A guardrail post's frame presses on the slab through this short column, which stands on a 4.8 mm thick jaw plate beside the post. Measured from the plate's top, two cross tubes, each 34.9 mm square, meet its post-side face with their centres at 300 and 357 mm. The plate has a 20 mm drain hole centred under the column. In a storm the slab pushes up through the plate with about 3.1 kN, and the cross tubes hold the column against it. Rain, wet cement and knocks are normal; the yearly number is 4,000.

The cross tubes need a wall as wide as themselves, so this is the same 34.9 mm square tube, in S355 with a 1.6 mm wall. End-on, 3,100 N over 204 mm² is only 15 MPa, which leaves ample strength for the bending that the cross tubes bring in.

It is sawn square to 397 mm. The upper cross tube's top comes at 374 mm, so 23 mm of tube stands above it and the weld there keeps clear of the cut end.

The top stays open. With the plate's drain below, zinc runs through freely when the welded frame is dipped, and rain later leaves the same way. A lid would add a piece and a weld seam.

The part in CadQuery (millimetres):

```python
"""Upright."""

import cadquery as cq

INCH = 25.4
TUBE_R = 4                  # outside corners of all tubes
TUBE = 1.375 * INCH
FRAME_WALL = 1.6            # upright and cross tubes
UPRIGHT_L = 397
size = TUBE
wall = FRAME_WALL
length = UPRIGHT_L

bore = (
    cq.Workplane("XY")
    .rect(size - 2 * wall, size - 2 * wall)
    .extrude(length)
    .edges("|Z")
    .fillet(TUBE_R - wall)
)

tube = (
    cq.Workplane("XY")
    .rect(size, size)
    .extrude(length)
    .edges("|Z")
    .fillet(TUBE_R)
    .cut(bore)
)

result = tube
```
